A robot mower's rear wheel is split so that its tyre can be clamped; this is the half that faces the body. Distances are from the wheel's mid-plane toward the body. The tyre's seat is 279 to 280 mm in bore, and its central bead, 6 mm wide with a 270 mm bore, must be gripped against the other half, which stops 2.4 mm short of the mid-plane. That half has eight bosses with pilots for 4.2 × 16 tapping screws on a 250 mm circle; they end 14.5 mm beyond the mid-plane, on its far side. A fixed bearing housing, 46 mm across, reaches along the axis to 5.5 mm, and the mower's side wall begins at 53 mm. Peak wheel torque is 18 N m. Mud and wet grass get everywhere. The yearly number is 6,000.

Clamping the bead is the main task. A cylinder slips into the tyre and ends 2.4 mm from the mid-plane, so with the other half it squeezes the 6 mm bead to 4.8. For rubber of about 3 MPa stiffness that is 0.6 MPa on 1,950 mm², or some 1,170 N. The torque needs 18 / 0.137 = 131 N of friction, so the tyre shouldn't creep.

I mould it in PP-GF30, stiff enough to hold the squeeze between screws. Eight wells run from the inner face to the other half's bosses. Each has a 3 mm floor at its end, so a short screw bites 13 mm deep, and a driver reaches it through a 10.5 mm bore.

A shallow web keeps clods out of the wheel, but doesn't seal it. Its 52 mm bore passes the fixed housing with 3 mm to spare, and wet mud and water get in through that gap. With no way out they would fill the rim up to the bore's lower edge, so the flange has eight 6 mm drain holes on a 264 mm circle, midway between the wells. They are twice as wide as the gap, and their outer edges lie level with the bead's bore, so as the wheel turns, all but the last 2 mm or so of water runs out. The flange, 282 mm across, ends at 33 mm, 20 mm short of the mower's side wall.

The model, in build123d:

```python
"""Wheel ring. The inner half of the rim. z = 0 is the wheel's mid-plane, and the body lies toward -z."""

import math
from build123d import *

WALL = 3
DRAFT = 1
CLEARANCE = {2.9: 3.4, 3: 3.4, 4: 4.5, 4.2: 4.6, 4.8: 5.3, 5: 5.5, 6: 6.6}
WELL_BORE = 10.5
TYRE_SEAT = 140
BEAD_HALF = 3
BEAD_GRIP = 0.8 * BEAD_HALF  # the rim's halves squeeze the bead between them
FLANGE_R, FLANGE_FACE, RIM_SCREW_R, RIM_SCREWS, RIM_JOINT = 141, 33, 125, 8, 14.5
WHEEL_RING_BORE = 26
DRAIN_D, DRAIN_R = 6, 132  # the drains' outer edges lie level with the bead's bore


def lean(height, degrees=DRAFT):
    return height * math.tan(math.radians(degrees))


def polar(radius, count, start=0):
    return [(radius * math.cos(a), radius * math.sin(a)) for a in (math.radians(start + 360 * k / count) for k in range(count))]


def rounded(corners):
    """A face in XY through corners (x, y) or (x, y, radius)."""
    ends, edges = [], []
    for a, b, c in zip(corners[-1:] + corners, corners, corners[1:] + corners[:1]):
        p, radius = Vector(b[0], b[1]), b[2] if len(b) > 2 else 0
        u, v = (Vector(a[0], a[1]) - p).normalized(), (Vector(c[0], c[1]) - p).normalized()
        half = math.radians(u.get_angle(v)) / 2
        ends.append((p + u * (radius / math.tan(half)), p + (u + v).normalized() * (radius / math.sin(half) - radius), p + v * (radius / math.tan(half))) if radius else (p,))
    for here, there in zip(ends, ends[1:] + ends[:1]):
        edges += [Edge.make_three_point_arc(*here)] if len(here) > 1 else []
        edges.append(Edge.make_line(here[-1], there[0]))
    return Face(Wire(edges))


def section(profile):
    """The face that a profile of (radius, z) revolves from."""
    return Plane.XZ * rounded(profile)


def spun(profile, x=0, y=0):
    return Pos(x, y) * Solid.revolve(section(profile), 360, Axis.Z)


def peg(d, z0, z1, degrees=0, x=0, y=0):
    """A pin or hole of diameter d at z0 that narrows toward z1 by the draft."""
    return spun([(0, z0), (d / 2, z0), (d / 2 - lean(abs(z1 - z0), degrees), z1), (0, z1)], x, y)


def wells(places, floor, top):
    """Wells that let a driver reach the rim's screws from the body's side."""
    add([peg(WELL_BORE + 4, top, floor + 1, -0.7, *p) for p in places])
    add([peg(WELL_BORE, top - WALL, floor - 1, -0.7, *p) for p in places], mode=Mode.SUBTRACT)
    add([peg(CLEARANCE[4.2], top + 1, top - WALL - 1, 0, *p) for p in places], mode=Mode.SUBTRACT)


def rim_seat(side):
    """The section of the tyre's seat on one side of the wheel. It slips into the tyre, and its end grips the bead."""
    return section([(r, side * z) for r, z in [(TYRE_SEAT - 3.3, FLANGE_FACE - 1), (TYRE_SEAT - 2.9, BEAD_GRIP), (TYRE_SEAT - 0.65, BEAD_GRIP), (TYRE_SEAT - 0.25, FLANGE_FACE - 1)]])


with BuildPart() as ring:
    revolve(section([(WHEEL_RING_BORE, -11.5), (100, -14.5, 8), (107.6, WALL - FLANGE_FACE), (FLANGE_R, WALL - FLANGE_FACE), (FLANGE_R - 0.1, -FLANGE_FACE, 1), (106, -FLANGE_FACE, 2), (98.4, -17, 5.5), (WHEEL_RING_BORE, -14)]), Axis.Z)
    revolve(rim_seat(-1), Axis.Z)
    wells(polar(RIM_SCREW_R, RIM_SCREWS), -FLANGE_FACE, RIM_JOINT)
    add([peg(DRAIN_D, -FLANGE_FACE - 1, WALL - FLANGE_FACE + 1, 0, *p) for p in polar(DRAIN_R, RIM_SCREWS, 180 / RIM_SCREWS)], mode=Mode.SUBTRACT)  # drains, midway between the wells

result = ring.part
```
